On the right side of a medical cart's open frame, a level member ties the front post to the mast behind it. Both are 35 mm square tubes with their axes 252 mm apart; the front post ends in a 45° cut whose middle is 925.5 mm above the floor, and the mast runs on upward past the joint. When someone leans on the cart's arm, the member takes up to about 380 N along its length. Hands will touch it, disinfectant will wet it, and two are made a year.

The neighbours settle most of this piece. To close the front post's 45° cut it must have the same 35 mm square section and a matching mitre, so neither tube needs an end cap. The rear end is cut square and butts against the mast's front face, which leaves 234.5 mm along the axis.

Strength decides nothing here: 380 N on the 245 mm² beside the hole is 1.6 MPa. The rigid welds bend the member far more, as the mast tilts. But even the whole tilting moment, 380 N over the 748.5 mm from the post's foot, is 284 Nm; on a section modulus of 2.63 cm³ that makes 108 MPa, about half of 304's yield of some 210 MPa. I keep the frame's 2 mm wall, which welds evenly to both neighbours, and 304, which stands the disinfectant bare.

The tube is sawn, drilled in a jig and tumbled before welding, so that the edges are safe to the hand. After welding, the heat tint must be pickled off, or the 304 will rust there under the disinfectant. A 6 mm hole in the right face, 135.5 mm behind the front post's axis, takes a rivet nut as a spare fixing point.

The model, in CadQuery:

```python
"""Right rail. x runs right, y back and z up; the tube's axis is at x = z = 0, and the front post's axis at y = 123.5."""

import cadquery as cq

TUBE, TUBE_WALL, TUBE_CORNER = 35, 2, 3
FRONT_Y, REAR_Y = 123.5, 375.5
RAIL_SCREW_Y = 259  # spare fixing point in the frame's right side
RIVET_NUT = (6, 8, .4)  # hole, length as set, countersunk head

start, end = FRONT_Y, REAR_Y - TUBE / 2


def bar(size, corner):
    """A square bar with rounded corners, from the rail's rear end to beyond its front end."""
    return (
        cq.Workplane("XZ", origin=(0, end, 0))
        .rect(size, size)
        .extrude(end - start + TUBE)
        .edges("|Y")
        .fillet(corner)
    )


# Stock tube; the front end is cut at a mitre of 45 degrees
mitre = (
    cq.Workplane("YZ")
    .polyline([(start - 2 * TUBE, 2 * TUBE), (start - 2 * TUBE, -2 * TUBE), (start + 2 * TUBE, -2 * TUBE)])
    .close()
    .extrude(TUBE, both=True)
)
rail = bar(TUBE, TUBE_CORNER).cut(bar(TUBE - 2 * TUBE_WALL, TUBE_CORNER - TUBE_WALL)).cut(mitre)

hole_d, _, head = RIVET_NUT
result = (
    rail.copyWorkplane(cq.Workplane("YZ", origin=(TUBE / 2, 0, 0)))
    .pushPoints([(RAIL_SCREW_Y, 0)])
    .cskHole(hole_d, hole_d + 2 * head, 90, depth=TUBE_WALL)
)
```
